This housing joins a robot's upper arm to its forearm and holds the drives of axes 3 and 4. Datum: axis 3 is y; x points along the forearm, z up.

- Axis 3 reducer: seat y = 76, body 74 mm, twelve M3 on 84, 3 mm dowel; 107 N m peak.
- Axis 4 reducer, along x at z = 90: seat x = 88, body 64, flange 84, twelve M3 on 74, 3 mm dowel; 43 N m peak.
- Axis 3 motor, 60 mm square, 97 long, enters from −y. Its plate seats at y = 35: M4 at x = −61.3 and 14.7, z = 87.9 and 105.9.
- Axis 4 motor, 40 square, 92 long, enters from −x. Its plate seats at x = 46.5: M3 at y = ±30.5, z = 52.5.
- Valve block on top, z = 137: M3 at x = −28.5 and 65.5, y = ±20.
- An 8 mm stop pin at x = 46.8, z = 27 takes 2 kN.
- The upper arm's face is at y = 61, with a 101 mm recess round axis 3.
- Two plastic covers take four M3 each: the rear one at x = −83, with y = ±41.5, z = 51 and 123; the side one at y = −59, with (x, z) = (0, −50), (49, 9), (31, 102) and (−63, 56).
- The forearm's lip seal, 90 mm across, runs on the front face at x = 98, round axis 4.
- Wires and hoses pass inside, with their clips, plug brackets and air fittings.
- An M4 screw at x = −38, z = −20 earths the housing, on bare metal at y = −44.
- 1,000 a year, indoors.

Two reducers at right angles, two motors and the wiring need one stiff box with large openings. It is sand-cast in A356-T6 round a single core, which has a print at each opening. At 1,000 a year that pays for a pattern but not for pressure dies.

General walls are 4 mm. Metal is added where torque enters: 26 mm behind the axis 3 seat and 12 mm behind the axis 4 seat. Twelve M3 screws at 1 N m clamp with 1.67 kN each, so the axis 3 seat holds 12 × 1,670 × 0.15 × 0.042 = 126 N m against 107.

The −y side opens wide enough for the large motor, and the rear for the small one. Cast posts carry both motor plates. The pilots centre the reducers; their dowels stand in slots 3 wide and 3.4 long, which only clock them. The stop pin presses 22 mm deep into its own boss. Lugs inside take the clips, plug brackets, air fittings and the earth screw, whose face stays free of paint.

CAD program (build123d, mm):

```python
"""Elbow housing."""

import math
from bisect import bisect
from collections import namedtuple
from functools import cache
from itertools import accumulate
from build123d import *

def point(axis, place, level):
    """The point at a level along an axis; place holds the other two coordinates."""
    u, v = place
    return {"x": (level, u, v), "y": (u, level, v), "z": (u, v, level)}[axis]


def facing(axis, place, level, way=1, spin=0):
    """A frame at that point whose z runs along the axis, or against it; spin turns its x from the first coordinate of place toward the second."""
    return Plane(point(axis, place, level), x_dir=point(axis, polar(1, spin), 0), z_dir=point(axis, (0, 0), way)).location


def polar(radius, angle, centre=(0, 0)):
    return centre[0] + radius * math.cos(math.radians(angle)), centre[1] + radius * math.sin(math.radians(angle))


def ring(pcd, count, centre=(0, 0), start=0):
    return [polar(pcd / 2, start + 360 * k / count, centre) for k in range(count)]


def grid(us, vs, centre=(0, 0), angle=0):
    return [polar(v, angle + 90, polar(u, angle, centre)) for u in us for v in vs]


def moved(places, centre):
    return [(u + centre[0], v + centre[1]) for u, v in places]


def both(value):
    return -value, value


ELBOW_OFFSET = 90
J4_AT = (0, ELBOW_OFFSET)
PITCH = {2: 0.4, 3: 0.5, 4: 0.7, 5: 0.8, 6: 1, 8: 1.25, 16: 1.5}
TAP_RUNOUT = 3  # pitches of drilled hole under a thread
REAM_STOCK = 0.1
LEAD_IN = 0.5
STOP_UNDER = 0.03
DOWEL_L, DOWEL_PLAY = {3: 8, 4: 10}, 0.2  # by diameter; each stands one diameter deep in its reducer
DOWEL_RUN = 0.2  # each way along its slot: the pilot alone centres a reducer, and the dowel only clocks it
DRAFT = 1.5
POST_THREAD = 12  # under the plates of the large motors
Cut = namedtuple("Cut", "name kind axis d start to places angle", defaults=[0])  # kind: drill, tap, ream, bore (milled), seat (H7, with a lead-in) or slot (H9 wide, lying at the angle)
Lug = namedtuple("Lug", "at seat way axis", defaults=["y"])  # for an M4 screw inside a casting: its place, the level of its face, and the angle at which its rib runs to the wall
Reducer = namedtuple("Reducer", "size od flange pcd count screw body depth face tail bore shaft out_d out_pcd out_count out_screw in_d in_pcd collar web way pin gauge")
SIZE_20 = Reducer(20, 95, 8, 84, 12, 3, 74, 25.5, 19, 31.5, 21, 26, 62, 46, 8, 4, 34, 27.5, 34, 8, 17, 3, 195)
SIZE_17 = Reducer(17, 84, 7, 74, 12, 3, 64, 28.5, 20, 35.5, 19, 24, 54, 40, 12, 3, 32, 25.5, 30, 6, 14, 3, 255)
Frame = namedtuple("Frame", "side corner flange pcd screw pilot pilot_h shaft shaft_l flat rotor plate")
FRAME_60 = Frame(60, 80, 6, 70, 4, 50, 3, 14, 20, None, 30, 6)  # both frames are ordered with short shafts; their plates are aluminium, to lead the heat to the castings
FRAME_40 = Frame(40, 53, 5, 46, 3, 30, 2.5, 8, 14.5, 3.5, 18, 5)
Belt = namedtuple("Belt", "pitch width back land tooth groove depth face hub")
HTD_5M = Belt(5, 9, 1.1, 0.57, 2.05, 3.3, 2.2, 12, 13)
HTD_3M = Belt(3, 6, 0.8, 0.38, 1.15, 2.1, 1.3, 10, 9)
Stage = namedtuple("Stage", "belt teeth centres standoff")  # standoff: from the motor's flange to the middle of the belt
STAGE = {"J1": Stage(HTD_5M, 32, 55, 13.5), "J2": Stage(HTD_5M, 32, 55, 13.5), "J3": Stage(HTD_5M, 32, 90, 13.5),
         "J4": Stage(HTD_3M, 44, 57, 10), "J5": Stage(HTD_3M, 20, 132, 10), "J6": Stage(HTD_3M, 20, 90, 10)}
PULLEY_PILOT = 4
SWIVEL_SCREWS = (35, 45)
BRACKET_SCREWS = (11, 21)
STRAP_Z = 88
STRAP_SCREWS = both(45)


def motor_level(seat, unit, joint):
    """Where the motor's flange lies along the axis, so that its pulley is in line with the reducer's."""
    return seat - unit.tail + PULLEY_PILOT - STAGE[joint].belt.face / 2 - STAGE[joint].standoff


def around(axis, pcd, angle, centre=(0, 0)):
    """One place on a reducer's bolt circle; the angle turns about the axis."""
    return [polar(pcd / 2, -angle if axis == "y" else angle, centre)]


def dowel_slot(name, axis, d, face, way, places, centre=(0, 0), length=None):
    """A blind slot that points to the joint's axis; places is taken from there."""
    (u, v), = places
    return Cut(name, "slot", axis, d, face, face + way * ((length or DOWEL_L[d]) - d + DOWEL_PLAY), moved(places, centre), math.degrees(math.atan2(v, u)))


def reducer_seat(unit, axis, seat, depth, centre=(0, 0)):
    return [Cut("reducer seat", "seat", axis, unit.body, seat, seat - depth, [centre]),
            Cut("reducer screws", "tap", axis, unit.screw, seat, seat - 2 * unit.screw - 1, ring(unit.pcd, unit.count, centre)),
            dowel_slot("reducer dowel", axis, unit.pin, seat, -1, around(axis, unit.pcd, 180 / unit.count), centre)]


def lug_cuts(lugs):
    return [cut for lug in lugs for cut in (Cut("face of a lug", "bore", lug.axis, 15, lug.seat - 3, lug.seat, [lug.at]), Cut("screw of a lug", "tap", lug.axis, 4, lug.seat, lug.seat + 8, [lug.at]))]


def lugs_under(mount, reaches, rib=None):
    """The lugs of a block or bracket; mount is its origin, its seat and the angle at which its screws lie."""
    return [mount._replace(at=polar(reach, mount.way, mount.at), way=rib or mount.way) for reach in reaches]


PLATE_SLOTS = ((-19, -1), both(38))  # of the J1 to J3 motor plates
ARM_WEB = 95  # the axis 3 reducer's output bears on the upper arm here
STOP_GRIP = 22
J3_STOP_R, J3_STOP_WAY, J3_STOP_PIN = 54, 30, 8
J3_STOP_AT = polar(J3_STOP_R, J3_STOP_WAY)
ELBOW_BACK, ELBOW_NOSE, ELBOW_WALL = -83, 98, 4
ELBOW = [(ELBOW_BACK - 4, 40, 133.6, -55.6, 55.6, 4), (-60, 40, 136, -58, 58, 4), (10, 40, 136, -58, 58, 4), (60, 42, 136, -57, 57, 3.7),
         (ELBOW_NOSE + 4, 44, 136, -56, 56, 3.2)]  # x, z from and to, y from and to, fullness
ELBOW_R, ELBOW_SIDE, ELBOW_FLOOR, BULKHEAD = 58, 59, 50, 76
GUSSET, GUSSET_SIDE = [(0, 0, 55), (56, 66, 25), (-44, 66, 25)], 54
ELBOW_DOOR = [(0, 0, ELBOW_R), (14, 100, 25), (-55, 100, 25)]  # the right side opens this wide for the J3 motor
J3_SEAT, J4_SEAT = ARM_WEB - SIZE_20.face, 88
J3_MOTOR_WAY = 105
J3_MOTOR_AT, J3_MOTOR = polar(STAGE["J3"].centres, J3_MOTOR_WAY), motor_level(J3_SEAT, SIZE_20, "J3")
J4_MOTOR_AT, J4_MOTOR = (0, ELBOW_OFFSET - STAGE["J4"].centres), motor_level(J4_SEAT, SIZE_17, "J4")
J4_SLOTS = ([-19.5], both(30.5))
J3_PLATE_SCREWS, J3_POSTS = grid(*PLATE_SLOTS, J3_MOTOR_AT, -90), J3_MOTOR + FRAME_60.plate
J4_PLATE_SCREWS, J4_POSTS = grid(*J4_SLOTS, J4_MOTOR_AT, -90), J4_MOTOR + FRAME_40.plate
ELBOW_CAP_SCREWS = grid(both(41.5), (51, 123))
ELBOW_DOME_SCREWS = [(0, -50), (49, 9), (31, 102), (-63, 56)]
ELBOW_LUG, WRIST_LUG, ELBOW_EARTH = Lug((32, 36), -48, 10), Lug((38, -14), -28, -20), Lug((-38, -20), -44, 208)
J3_LUG, J3_SWIVELS, WRIST_BRACKET = Lug((29, -33), -48, -45), Lug((0, 0), -48, 180), Lug((8, -38), -6, 180)
ELBOW_LUGS = [ELBOW_LUG, WRIST_LUG, ELBOW_EARTH, J3_LUG, *lugs_under(J3_SWIVELS, SWIVEL_SCREWS), *lugs_under(WRIST_BRACKET, BRACKET_SCREWS, 270)]
STRAP_LUGS = [Lug((y, STRAP_Z), ELBOW_BACK, rib, "x") for y, rib in zip(STRAP_SCREWS, (180, 0))]
OUTLET_SEAT = 137
OUTLET_FLANGE = ((-33, 70), 68, 8)
OUTLET_OPENING = ((-24, 61), 60.4, 3.5)
OUTLET_UNDER = OUTLET_SEAT - 9
OUTLET_SCREWS = grid((-28.5, 65.5), both(20))
ELBOW_LEFT = [*reducer_seat(SIZE_20, "y", J3_SEAT, J3_SEAT - ELBOW_FLOOR + 1), Cut("stop pin", "ream", "y", J3_STOP_PIN - STOP_UNDER, ELBOW_SIDE, ELBOW_SIDE - STOP_GRIP, [J3_STOP_AT])]
ELBOW_RIGHT = [Cut("J3 motor bosses", "bore", "y", 15, J3_MOTOR, J3_POSTS, J3_PLATE_SCREWS), Cut("J3 motor plate screws", "tap", "y", 4, J3_POSTS, J3_POSTS + POST_THREAD, J3_PLATE_SCREWS),
               Cut("dome screws", "tap", "y", 3, -ELBOW_SIDE, 7 - ELBOW_SIDE, ELBOW_DOME_SCREWS), *lug_cuts(ELBOW_LUGS)]
ELBOW_FRONT = [Cut("flange recess", "bore", "x", SIZE_17.od + 1, ELBOW_NOSE, J4_SEAT, [J4_AT]), *reducer_seat(SIZE_17, "x", J4_SEAT, J4_SEAT - BULKHEAD + 1, J4_AT)]
ELBOW_BEHIND = [Cut("J4 motor bosses", "bore", "x", 11, J4_MOTOR, J4_POSTS, J4_PLATE_SCREWS), Cut("J4 motor plate screws", "tap", "x", 3, J4_POSTS, J4_POSTS + 8, J4_PLATE_SCREWS),
                Cut("cap screws", "tap", "x", 3, ELBOW_BACK, ELBOW_BACK + 7, ELBOW_CAP_SCREWS), *lug_cuts(STRAP_LUGS)[1::2]]
ELBOW_ABOVE = [Cut("outlet block screws", "tap", "z", 3, OUTLET_SEAT, OUTLET_SEAT - 8, OUTLET_SCREWS)]


def rod(axis, d, a, b, places=((0, 0),), mode=Mode.ADD, taper=0):
    """Round bars along an axis from a to b; d holds at a, and taper narrows them toward b."""
    end = d / 2 - abs(b - a) * math.tan(math.radians(taper))
    planes = [Plane(point(axis, p, a), z_dir=point(axis, (0, 0), b - a)) for p in places]
    add([Solid.make_cone(d / 2, end, abs(b - a), p) if taper else Solid.make_cylinder(d / 2, abs(b - a), p) for p in planes], mode=mode)


def slab(x, y, z, mode=Mode.ADD, r=0, about=Axis.Z):
    """A block between two values on each axis, its edges along one axis rounded."""
    x, y, z = sorted(x), sorted(y), sorted(z)
    block = Solid.make_box(x[1] - x[0], y[1] - y[0], z[1] - z[0], Plane((x[0], y[0], z[0])))
    add(block.fillet(r, block.edges().filter_by(about)) if r else block, mode=mode)


def slot_outline(d):
    with BuildSketch(mode=Mode.PRIVATE) as slot:
        SlotCenterToCenter(2 * DOWEL_RUN, d)
    return slot.face()


def machined(cuts, frame=Location()):
    """Takes the holes, slots, bores and seats of a list out of the part."""
    for cut in cuts:
        r, depth = cut.d / 2, abs(cut.to - cut.start)
        section = [(r, 0), (r, depth)]
        if cut.kind == "tap":
            core = r - PITCH[cut.d] / 2
            section += [(core, depth), (core, depth + TAP_RUNOUT * PITCH[cut.d])]
        elif cut.kind == "seat":
            section = [(r + LEAD_IN, 0), (r, LEAD_IN), (r, depth)]
        elif cut.kind == "ream":
            section += [(r - REAM_STOCK, depth), (r - REAM_STOCK, depth + 1)]
        outline = Wire.make_polygon([(x, 0, z) for x, z in [(0, 0), *section, (0, section[-1][1])]])
        tool = Solid.extrude(slot_outline(cut.d), (0, 0, depth)) if cut.kind == "slot" else Solid.revolve(Face(outline), 360, Axis.Z)
        add([frame * facing(cut.axis, p, cut.start, cut.to - cut.start, cut.angle) * tool for p in cut.places], mode=Mode.SUBTRACT, clean=False)


def section(x, y0, y1, z0, z1, n, slope):
    """The outline across X at x: y0 to y1 wide, z0 to z1 high. n: 2 an ellipse, 4 nearly square. Both halves lean in from z = 0 by slope, the draft."""
    y, half, edges = (y0 + y1) / 2, (y1 - y0) / 2, []
    for high in (z1, z0):
        lean = min(slope * abs(high), 0.6 * half)
        turns = [k * math.pi / 400 for k in range(401)]
        rise = [abs(math.sin(t)) ** (2 / n) if 0 < k < 400 else 0 for k, t in enumerate(turns)]
        fine = [(x, y + (half - lean * r) * math.copysign(abs(math.cos(t)) ** (2 / n), math.cos(t)), high * r) for t, r in zip(turns, rise)]
        run = [0, *accumulate(math.dist(a, b) for a, b in zip(fine, fine[1:]))]
        spots = [(bisect(run, s := run[-1] * k / 12) - 1, s) for k in range(1, 12)]
        between = [tuple(u + (v - u) * (s - run[i]) / (run[i + 1] - run[i]) for u, v in zip(fine[i], fine[i + 1])) for i, s in spots]
        ways = [Vector(0, -lean, way * high).normalized() * (run[-1] / 12) for way in (1, -1)]
        edges.append(Edge.make_spline([fine[0], *between, fine[-1]], ways, parameters=list(range(13)), scale=False))
    return Wire(edges)


def even(rows, count):
    """Rows at even steps, on curves that pass through the given ones and never overshoot them."""
    steps = [math.hypot(b[0] - a[0], max(abs(v - u) for u, v in zip(a[1:5], b[1:5]))) for a, b in zip(rows, rows[1:])]
    rates = [[(v - u) / h for u, v in zip(a, b)] for a, b, h in zip(rows, rows[1:], steps)]
    slopes = [rates[0], *([2 * p * q / (p + q) if p * q > 0 else 0 for p, q in zip(a, b)] for a, b in zip(rates, rates[1:])), rates[-1]]
    out = []
    for i in range(count):
        s, k = i * sum(steps) / (count - 1), 0
        while k < len(steps) - 1 and s > steps[k]:
            s, k = s - steps[k], k + 1
        t, h = s / steps[k], steps[k]
        out.append([(1 + 2 * t) * (1 - t) ** 2 * a + t * (1 - t) ** 2 * h * p + t * t * (3 - 2 * t) * b + t * t * (t - 1) * h * q
                    for a, b, p, q in zip(rows[k], rows[k + 1], slopes[k], slopes[k + 1])])
    return out


def body(rows, at, draft=DRAFT):
    """A smooth solid along the X of a plane through rows (x, y0, y1, z0, z1, n)."""
    return Solid.make_loft([at * section(*row, math.tan(math.radians(draft)) * min(row[5] - 2, 1)) for row in even(rows, 22)])


def lobes(circles, y, inset=0, flank=None):
    """The side outline round circles (x, z, radius), listed anticlockwise. Two circles may be joined by arcs: a positive flank radius is a waist, a negative one a belly."""
    circles, flanks = [(Vector(x, y, z), r - inset) for x, z, r in circles], []
    for (a, ra), (b, rb) in zip(circles, circles[1:] + circles[:1]):
        span, along = (b - a).length, (b - a).normalized()
        out = Vector(along.Z, 0, -along.X)
        if flank:
            reach = flank + inset
            run = ((reach + ra) ** 2 - (reach + rb) ** 2 + span ** 2) / (2 * span)
            centre = a + along * run + out * math.copysign(math.sqrt((reach + ra) ** 2 - run ** 2), flank)
            ways = [(a - centre).normalized(), (a + b - centre * 2).normalized(), (b - centre).normalized()]
            flanks.append(Edge.make_three_point_arc(*(centre + way * abs(reach) for way in ways)))
        else:
            way = along * ((ra - rb) / span) + out * math.sqrt(1 - ((ra - rb) / span) ** 2)
            flanks.append(Edge.make_line(a + way * ra, b + way * rb))
    ends = [Edge.make_tangent_arc(a @ 1, a % 1, b @ 0) for a, b in zip(flanks, flanks[1:] + flanks[:1])]
    return Wire([edge for pair in zip(flanks, ends) for edge in pair])


def pillow(circles, rows, flank=None, ruled=False):
    """A solid across the robot: the side outline, drawn in by rows (y, inset)."""
    return Solid.make_loft([lobes(circles, y, inset, flank) for y, inset in (rows if ruled else even(rows, 2 * len(rows) + 2))], ruled)


FAR = 500


def lean(height):
    return abs(height) * math.tan(math.radians(DRAFT))


def cast_lugs(lugs, stock):
    for lug in lugs:
        rod(lug.axis, 11, lug.seat - stock / 2, lug.seat + 12, [lug.at], Mode.SUBTRACT)
        with Locations(facing(lug.axis, lug.at, lug.seat + 6, 1, lug.way)):
            Box(45, 8, 8, align=(Align.MIN, Align.CENTER, Align.CENTER), mode=Mode.SUBTRACT)


def outlet_slab(outline, z, mode=Mode.ADD):
    x, width, corner = outline
    slab(x, both(width / 2), z, mode, corner)


def elbow_outside(stock=0):
    with BuildPart() as elbow:
        add(pillow(GUSSET, [(-GUSSET_SIDE, lean(GUSSET_SIDE)), (0, 0), (GUSSET_SIDE, lean(GUSSET_SIDE))], ruled=True))
        fillet(elbow.edges().group_by(Axis.Y)[0] + elbow.edges().group_by(Axis.Y)[-1], 12)
        add(body(ELBOW, Plane.XZ))
        fillet(elbow.edges(Select.NEW), ELBOW_WALL)
        add(pillow(ELBOW_DOOR, [(0, 0), (-ELBOW_SIDE - stock, 1.1)], ruled=True))
        rod("y", 2 * ELBOW_R, 0, ELBOW_SIDE, taper=1)
        rod("y", 20, ELBOW_SIDE, 0, [J3_STOP_AT], taper=-DRAFT)
        rod("y", SIZE_20.od + 2, ELBOW_SIDE, J3_SEAT + stock, taper=DRAFT)
        outlet_slab(OUTLET_FLANGE, (OUTLET_SEAT - 10, OUTLET_SEAT + stock))
        if not stock:
            slab((-FAR, ELBOW_BACK), both(FAR), both(FAR), Mode.SUBTRACT)
            slab((ELBOW_NOSE, FAR), both(FAR), both(FAR), Mode.SUBTRACT)
    return elbow.part


def inside(rows, wall):
    return [(x, a + wall, b - wall, c + wall, d - wall, n) for x, a, b, c, d, n in rows]


def elbow_room(stock=0):
    side = GUSSET_SIDE - ELBOW_WALL - 0.5
    with BuildPart() as room:
        add(pillow(GUSSET, [(-side, ELBOW_WALL + lean(side)), (0, ELBOW_WALL), (side, ELBOW_WALL + lean(side))], ruled=True))
        fillet(room.edges().group_by(Axis.Y)[0] + room.edges().group_by(Axis.Y)[-1], 8)
        add(body(inside([(ELBOW_BACK - 5, *ELBOW[0][1:]), *ELBOW[1:-1], (BULKHEAD, 43, 136, -56.5, 56.5, 3.5)], ELBOW_WALL), Plane.XZ))
        rod("y", 2 * (ELBOW_R - ELBOW_WALL - 1), -ELBOW_SIDE, ELBOW_FLOOR)
        add(pillow(ELBOW_DOOR, [(-ELBOW_WALL, ELBOW_WALL + 0.5), (-ELBOW_SIDE - 4, ELBOW_WALL + 0.9)], ruled=True))
        rod("y", 10, -ELBOW_SIDE - 5, 13 - ELBOW_SIDE, ELBOW_DOME_SCREWS, Mode.SUBTRACT)
        rod("x", 9.5, ELBOW_BACK - 6, ELBOW_BACK + 13, ELBOW_CAP_SCREWS, Mode.SUBTRACT)
        rod("y", 13, J3_POSTS - stock / 2, ELBOW_SIDE, J3_PLATE_SCREWS, Mode.SUBTRACT, -2)
        rod("x", 10, J4_POSTS - stock / 2, BULKHEAD + 4, J4_PLATE_SCREWS, Mode.SUBTRACT, -1)
        rod("y", 18, ELBOW_SIDE - STOP_GRIP - 3, ELBOW_SIDE, [J3_STOP_AT], Mode.SUBTRACT, -1)  # boss of the stop pin
        cast_lugs(ELBOW_LUGS + STRAP_LUGS, stock)
    return room.part


@cache
def make_elbow_housing():
    with BuildPart() as elbow:
        add(elbow_outside())
        add(elbow_room(), mode=Mode.SUBTRACT)
        outlet_slab(OUTLET_OPENING, (OUTLET_SEAT, OUTLET_UNDER), Mode.SUBTRACT)
        machined(ELBOW_LEFT + ELBOW_RIGHT + ELBOW_FRONT + ELBOW_BEHIND + ELBOW_ABOVE)
    return elbow.part


result = make_elbow_housing()
```
